This piece joins the two side plates of a robot's thigh and keeps their inner faces 50 mm apart. Measured from its middle, each plate lies flat against it for 72 mm both ways, and is held by M5 screws at 0 and ±65 along, 15 above and below the centreline, and lined up by 3 mm pins at ±65 on the centreline. Cable ties 2.5 wide hold wires on top, centred 12 mm toward one plate: a loop 8 wide at −57 and one 16 wide at +51; underneath, a glued rubber stop 39 long and 20 wide, from +33 to +72 and centred 19 mm toward the other plate, may push up with an estimated 1,300 N, and the hip motor's stall bends the thigh with 39 N m. Six a year, used dry.

Two flat, parallel faces 50 mm apart are what a stock 50 × 50 tube offers, so I saw 150 mm of it and leave the outside as it comes. With 2 mm walls its section modulus is about 5,900 mm³, and 39 N m gives 39,000 / 5,900 = 7 MPa. The middle of the rubber stop lies 4 mm inside one side wall, so it bends the bottom wall. Taken as a strip 39 long, built in at the side walls 46 apart, this bears 1,300 × 4 × 42² / 46² = 4,300 N mm, and 4,300 / (39 × 2² / 6) = 165 MPa. The tube is 6063-T6, which yields from about 170 MPa. The wall past the stop's ends helps, so it holds, but with little to spare: a harder blow than estimated can dent it.

A 2 mm wall has only two and a half turns of M5 thread, and a nut in the middle of the tube is hard to hold. The screw holes are therefore 7 mm, countersunk to 8.2, for blind rivet nuts with flush heads, and the plates still lie flat. The four pin holes are reamed to 3 mm for a press fit.

Four 3.4 mm holes go through the top wall only, a pair for each tie. All holes are drilled in a jig after sawing.

The part in build123d (millimetres):

```python
"""Femur spacer. x runs from the hip motor's axis, so the spacer's middle is at x = 169; z is up."""

from build123d import *

FEMUR = 338
CRANK_TO = 94
TUBE, TUBE_WALL = 50, 2
TUBE_L = FEMUR - 2 * CRANK_TO
SPACER_PITCH, SPACER_ACROSS = 65, 30  # M5
SPACER_HOLES = [(FEMUR / 2 + k * SPACER_PITCH, w * SPACER_ACROSS / 2) for k in (-1, 0, 1) for w in (1, -1)]
RIVET_HOLE, RIVET_SINK = 7, 8.2  # for flush M5 rivet nuts in the tube
DOWEL_D = 3
DOWEL_HOLES = [(FEMUR / 2 + k * SPACER_PITCH, 0) for k in (-1, 1)]
LEVER = (24, 12, 10)
SIGNAL_PLUG = (28, 4, 10)
WIRE_Y = 12  # the knee's wires run off the spacer's middle
TIE_T = 1
TIE_HOLE = 3.4
CONNECTOR_TIE = (220, LEVER[1] + SIGNAL_PLUG[1])
WIRE_TIE = (112, 8)
TIE_HOLES = [(x, WIRE_Y + k * (width + TIE_T) / 2) for x, width in (CONNECTOR_TIE, WIRE_TIE) for k in (1, -1)]
DOWN = (Align.CENTER, Align.CENTER, Align.MAX)

with BuildPart() as tube:
    with BuildSketch(Plane.YZ.offset(CRANK_TO)):
        Rectangle(TUBE, TUBE)
        Rectangle(TUBE - 2 * TUBE_WALL, TUBE - 2 * TUBE_WALL, mode=Mode.SUBTRACT)
    extrude(amount=TUBE_L)
    with Locations(Plane.XZ.offset(TUBE / 2), Plane((0, TUBE / 2, 0), (1, 0, 0), (0, 1, 0))):
        with Locations(*SPACER_HOLES):
            CounterSinkHole(RIVET_HOLE / 2, RIVET_SINK / 2, TUBE_WALL, 90)
        with Locations(*DOWEL_HOLES):
            Cylinder(DOWEL_D / 2, TUBE_WALL, align=DOWN, mode=Mode.SUBTRACT)
    with BuildSketch():
        with Locations(*TIE_HOLES):
            Circle(TIE_HOLE / 2)
    extrude(amount=TUBE, mode=Mode.SUBTRACT)

result = tube.part
```
